When a snowmobile's drive torque reverses, the pulley's sliding half turns clockwise off its rollers. Two of these parts catch it. Sizes in mm; z outboard from the sheaves' meeting plane, angles anticlockwise from a roller.

- Stands on the sliding sheave at z −11, inside radius 54.5, held from below by a 4.8 tapping screw at radius 48, 33 degrees, entering 12.5.
- Moves in a window of the fixed sheave, between walls at radius 40.1 and 58; the spoke's roots there are rounded 4.
- Backed by a cam leg's side at 53.5 degrees, which has an upright half-round groove, radius about 2.5 at its foot.
- Faces a fixed aluminium spoke, tip at 5 degrees, z −1.1. The spoke's underside is a helix of 225 lead; it must meet this part after 1.5 degrees of back-turn and slide on it.
- When shut, the sliding half turns back about 20 degrees to the spoke's upper face; 150 N m shared by both parts must then pull the sheaves together. The spoke's upper face is ready for this: 45 degrees, 6 high.
- Dry, 100 °C; 24,000 a year.

Two jobs give two faces. The top is a slope on the same 225 mm lead as the spoke, set 1.5 degrees away, so the two slide face to face through the shift, from about 7 mm of opening on. Nearer shut, the slope lies above the spoke's tip, and the sheave turns back further, to the beak. The low end is an undercut beak that hooks over the spoke's nose at 45 degrees, so reverse torque closes the sheaves.

Each beak takes 150,000 / (2 x 48) = 1,560 N round the axis, or 2,210 N square to its face. On about 81 mm² that is 27 MPa, which glass-filled PA6 should carry hot; I'd still test it. The spoke's tip stands 0.3 mm beyond its upper face, and would strike a plain beak first, beside a sharp inner corner. So the beak's 45 degree face ends at z −0.8 and steps straight back 1.3 mm to the throat, with that corner rounded 0.5. When shut, this clears the tip, a cast edge, by 0.3 mm above and 0.6 mm behind. With the sheaves more than 0.3 mm apart, the tip still rides on the beak's face, on far less than 81 mm². The belt adjuster can hold them so in low gear, so the test must include closing under load, and the full reverse torque with the adjuster set. The leg behind takes the push, and a half-round tongue in its groove locates the tall end. The equal lift pulls on the screw, which needs testing too.

It is injection moulded. A pocket from below leaves walls of about 3.2 mm, with a tapered pilot hole, 22 mm deep, for the screw. The thick part behind the beak is cored from above, so the beak's face stays whole.

The model, in FreeCAD:

```python
"""Back cam. In low gear, reverse torque hooks its beak over the spoke's nose, which draws the sheaves shut; the hook leg backs it."""

import FreeCAD as App
import Part
from FreeCAD import Vector
from math import cos, radians, sin, tan

GRAVITY_STOCK = 1.1
LEAD = 225  # of the ramps: 36.7 degrees at the middle of the rollers
RISE = LEAD / 360
BACKLASH = 1.5  # degrees that the cam turns back on overrun, from the rollers to the back cams
NOSE_AT = 4.6
NOSE_Z = -GRAVITY_STOCK
CATCH_H, CATCH_SLOPE = 6, 1.2  # the nose's upper face, in mm and degrees a mm: 45 degrees at its middle
LEG_Z = -11
HOOK_LEG = (53.5, 76.3)
RAMP_IN = 38
RAMP_OUT = 58
BOLT_R = 48
BACK_IN, BACK_OUT, BACK_TOP = 43.4, 54.2, 29
BEAK_AT, BACK_WALL, BACK_SCREW_AT, BACK_CORE = 17.6, 3.2, 33, (38.5, 50.3)
BACK_PILOT, BACK_PILOT_DEPTH, TONGUE_R, BEAK_CORE_AT, BEAK_CORE_D = 3.9, 22, 1.8, 25.6, 4
TIP_ROOM, THROAT_R = 0.3, 0.5  # over the nose's tip, which stands beyond its upper face; and the round in the throat's corner


def polar(r, angle):
    return r * cos(radians(angle)), r * sin(radians(angle))


def radial(*corners):
    """The solid with radial sides of an outline of (degrees, z) corners."""
    middle = (min(c[0] for c in corners) + max(c[0] for c in corners)) / 2

    def outline(x):
        points = [Vector(x, x * tan(radians(angle - middle)), z) for angle, z in corners]
        return Part.makePolygon(points + points[:1])

    return Part.makeLoft([outline(28), outline(64)], True).rotated(Vector(0, 0, 0), Vector(0, 0, 1), middle)


def nose_under(z):
    """The corner at that height on the lower face of the spoke's nose, which slides on the back cam."""
    return NOSE_AT + 0.4 + (z - NOSE_Z) / RISE, z


def tongue():
    """The back cam's half-round tongue."""
    return Part.makeCone(TONGUE_R + 0.5, TONGUE_R, BACK_TOP - LEG_Z - 5, Vector(*polar(BOLT_R, HOOK_LEG[0]), LEG_Z))


def back_cam_slope(angle, inset=0):
    """The corner at that angle on the back cam's slope."""
    return angle, NOSE_Z + RISE * (angle - nose_under(NOSE_Z)[0] - BACKLASH) - 1.2 * inset


def back_cam_beak():
    """Corners of the back cam's low end, from its foot up to the tip that overhangs the nose."""
    throat = BEAK_AT + CATCH_SLOPE * (CATCH_H + 1)
    face_end, step_z = BEAK_AT + CATCH_SLOPE * (CATCH_H - TIP_ROOM), NOSE_Z + TIP_ROOM
    return (throat + 0.3, LEG_Z), (throat, step_z), (face_end, step_z), (BEAK_AT, NOSE_Z + CATCH_H)


def back_cam_block(*corners, inset=0):
    """A piece of the wedge with that outline, inset from its round sides."""
    r0, r1 = BACK_IN + inset, BACK_OUT - inset
    base, height = Vector(0, 0, LEG_Z - 1), BACK_TOP - LEG_Z + 2
    block = Part.makeCone(r1, r1 - 0.5, height, base).cut(Part.makeCone(r0, r0 + 0.5, height, base))
    block = block.common(radial(*corners))
    if inset:
        block = block.makeFillet(0.7, [e for e in block.Edges if e.CenterOfMass.z > LEG_Z])
    return block


heel, (a0, a1), (start, z) = HOOK_LEG[0], BACK_CORE, back_cam_slope(BEAK_AT - 2)
throat, throat_z = back_cam_beak()[1]
foot = back_cam_beak()[0][0]

# over its slope, a helix like the ramps
path = Part.makeHelix(LEAD, RISE * (heel + 2 - start), BOLT_R)
path.translate(Vector(0, 0, z))
profile = Part.makePolygon([
    Vector(RAMP_IN, 0, z), Vector(RAMP_OUT, 0, z), Vector(RAMP_OUT, 0, z + 30), Vector(RAMP_IN, 0, z + 30), Vector(RAMP_IN, 0, z)
])
room = path.makePipeShell([profile], True, True).rotated(Vector(0, 0, 0), Vector(0, 0, 1), start)

core = back_cam_block(
    (a0, LEG_Z - 1), (a1, LEG_Z - 1), back_cam_slope(a1 - 0.6, BACK_WALL), back_cam_slope(a0 + 0.5, BACK_WALL), inset=BACK_WALL
)
pilot = Part.makeCone(
    BACK_PILOT / 2 + 0.1, BACK_PILOT / 2 - 0.15, BACK_PILOT_DEPTH, Vector(*polar(BOLT_R, BACK_SCREW_AT), LEG_Z)
)
# cored from above, so that the beak's face stays whole
beak_core = Part.makeCone(
    BEAK_CORE_D / 2, BEAK_CORE_D / 2 + 0.4, 15, Vector(*polar(BOLT_R + 0.8, BEAK_CORE_AT), NOSE_Z + BACK_WALL)
)

# drawn 2 mm too long at the foot, then cut flat
block = back_cam_block(
    *back_cam_beak(), (BEAK_AT + 2, BACK_TOP + 0.5), (heel - 0.1, BACK_TOP + 0.5), (heel + 0.75, LEG_Z),
    (heel + 0.75, LEG_Z - 2), (foot, LEG_Z - 2)
)
block = block.cut(Part.makeBox(60, 60, 2, Vector(0, 0, LEG_Z - 2)))
corner = Vector(*polar(BOLT_R, throat), throat_z)
block = block.makeFillet(THROAT_R, [min(block.Edges, key=lambda e: e.CenterOfMass.distanceToPoint(corner))])

result = block.cut(room).fuse(tongue()).removeSplitter().cut(core).cut(pilot).cut(beak_core)
Part.show(result)
```
